- Job: closes the bottom of a vertical gear-shaft bore and carries the shaft's lower end, in the tilt drive of a machine table.
- Datum: the housing's underside, which is only 3 mm above the machine table. Nothing may project below it.
- Housing: cast iron, 36 mm bore. The first 30 mm may be opened out to 43 mm.
- Shaft: its 12 mm journal (11.97 mm actual) ends 59 mm up. A gear hub on it faces down at 87 mm.
- Between hub and plug go a thrust ball bearing, 12 × 26 × 9 mm, and a shim of about 1 mm that sets the end play. The shaft centres the bearing.
- Thrust: allow 1.8 kN downwards, as much as the work puts on the shaft upwards; slow hand speed.
- Fluid grease above, coolant and chips below.
- Must come out for re-shimming. 300 needed yearly.

One turned piece does three jobs here: journal bearing, thrust seat and grease stopper. Cast iron suits a slow, greased journal.

The bearing and shim stack fixes the seat at 77 mm above the underside, so the plug is long. Its 35.97 mm body fits the 36 mm bore and keeps the journal in line. Below that, 15 mm of M38 × 1.5 thread carries the 1.8 kN. A 42 mm flange, 4 mm thick and sunk flush, gives a definite stop. The plug is always tightened fully, and only the shim sets the end play.

The bearing pocket is 26.5 mm across, 0.5 mm over size, so the race can follow the shaft. Below it a 12 mm bore, 20 mm deep, holds 18 mm of journal. It ends blind, so no grease leaks through the plug; sealant closes the thread.

Two 5 mm holes in the underside take a pin spanner, since a hexagon head would stick out.

The part in build123d (millimetres):

```python
"""Bearing plug. It is tightened on its flange; the shim under its bearing is chosen to set the end play of the gear shaft."""

from math import asin, cos, degrees, pi, radians, sin, tan
from typing import NamedTuple
from build123d import *

PLAY = 0.04
CLOSE = 0.03
SHIM = 1
PITCH = {3: 0.5, 4: 0.7, 5: 0.8, 6: 1, 8: 1.25, 10: 1.5, 12: 1.75, 20: 1, 38: 1.5}


class Drive(NamedTuple):
    """A right-handed worm and its throated wheel, 20 degree pressure angle."""
    module: float
    teeth: int
    starts: int
    worm_d: float
    worm_l: float
    face: float
    backlash: float

    @property
    def helix(self): return degrees(asin(self.starts * self.module / self.worm_d))
    @property
    def pitch(self): return pi * self.module / cos(radians(self.helix))
    @property
    def lead(self): return self.starts * self.pitch
    @property
    def wheel_d(self): return self.teeth * self.pitch / pi
    @property
    def centres(self): return (self.wheel_d + self.worm_d) / 2
    @property
    def worm_tip(self): return self.worm_d + 2 * self.module
    @property
    def worm_root(self): return self.worm_d - 2.5 * self.module
    @property
    def wheel_tip(self): return self.wheel_d + 2 * self.module
    @property
    def wheel_outside(self): return self.wheel_tip + 0.6 * self.module
    @property
    def ratio(self): return self.starts / self.teeth

    def gap(self, d):
        """Width of the worm's groove at diameter d."""
        return self.pitch / 2 + (d - self.worm_d) * tan(radians(20))


class Bearing(NamedTuple):
    """A thrust ball bearing, ISO 104. It centres on its shaft, and floats in its seat."""
    bore: float
    d: float
    height: float
    washer: float = 3

    @property
    def seat(self): return self.d + 0.5


FIRST = Drive(1.5, 20, 2, 16, 24, 12, 0.1)
TILT_BEARING = Bearing(12, 26, 9)
INPUT_Z = 108
SHAFT_BORE = 36
PINION_HUB = 12
PLUG_Z = 3
PLUG_D = 38
PLUG_SOCKET = 20


def polar(r, angle):
    return r * cos(radians(angle)), r * sin(radians(angle))


def circle(r, count, start=0):
    return [polar(r, start + 360 * k / count) for k in range(count)]


def on(place, points):
    return [place * Pos(*point) for point in points]


def level(z, down=False):
    """The plane at height z, looking up or down."""
    return Pos(0, 0, z) * Rot(180 * down, 0, 0)


class Holes(NamedTuple):
    """Like holes. The z of each place points out of the metal."""
    places: list
    d: float
    depth: float
    kind: str = "drill"  # or tap, ream, bore
    counterbore: tuple = None
    countersink: float = None

    @property
    def core(self):
        """Diameter and depth of the hole under a thread."""
        return round(self.d - PITCH[self.d], 1), self.depth + 3 * PITCH[self.d]

    @property
    def seats(self):
        """Where the screws' heads bear."""
        return [place * Pos(0, 0, -self.counterbore[1] if self.counterbore else 0) for place in self.places]


PLUG_HOLES = {"spanner": Holes(on(level(0, True), circle(11, 2)), 5, 6)}


def outline(points, plane=Plane.XY):
    """A face through (u, v) or (u, v, corner radius)."""
    with BuildSketch(plane) as sketch:
        with BuildLine():
            Polyline([p[:2] for p in points], close=True)
        make_face()
        for u, v, *radius in points:
            if radius and radius[0]:
                fillet(sketch.vertices().sort_by_distance((u, v))[0], radius[0])
    return sketch.sketch


def half_section(points):
    """Half section of a turned piece, through (diameter, z), (diameter, z, chamfer) or (diameter, z, 0, radius)."""
    with BuildSketch(Plane.XZ) as sketch:
        add(Plane.XZ.to_local_coords(outline([(d / 2, z, *rest[1:]) for d, z, *rest in points], Plane.XZ)))
        for d, z, *rest in points:
            if rest and rest[0]:
                chamfer(sketch.vertices().sort_by_distance((d / 2, z))[0], rest[0])
    return sketch.sketch


def turn(points):
    revolve(half_section(points), Axis.Z)


def drill(table):
    for holes in table.values():
        steps = [(holes.d, holes.depth), holes.counterbore, holes.core if holes.kind == "tap" else None]
        with Locations(*[place * Pos(0, 0, 1) for place in holes.places]):
            for d, depth in filter(None, steps):
                Cylinder(d / 2, depth + 1, align=(Align.CENTER, Align.CENTER, Align.MAX), mode=Mode.SUBTRACT)
        if holes.countersink:
            with Locations(*holes.places):
                CounterSinkHole(holes.d / 2, holes.countersink / 2, holes.depth, 90)


PINION_END = -FIRST.face / 2 - PINION_HUB
PLUG_THREAD, PLUG_FLOOR = (7, 22), INPUT_Z + PINION_END - PLAY - TILT_BEARING.height - SHIM - PLUG_Z

d, top, socket = SHAFT_BORE - CLOSE, PLUG_FLOOR + 6, PLUG_FLOOR - PLUG_SOCKET
with BuildPart() as plug:
    turn([(0, 0), (PLUG_D + 4, 0, 0.5), (PLUG_D + 4, 4), (PLUG_D - 2.5, 4), (PLUG_D - 2.5, PLUG_THREAD[0]), (PLUG_D, PLUG_THREAD[0]), (PLUG_D, PLUG_THREAD[1] - 1), (d, PLUG_THREAD[1]), (d, top, 1),
          (TILT_BEARING.seat, top), (TILT_BEARING.seat, PLUG_FLOOR), (TILT_BEARING.bore, PLUG_FLOOR, 0.5), (TILT_BEARING.bore, socket), (0, socket)])
    drill(PLUG_HOLES)

result = plug.part
```
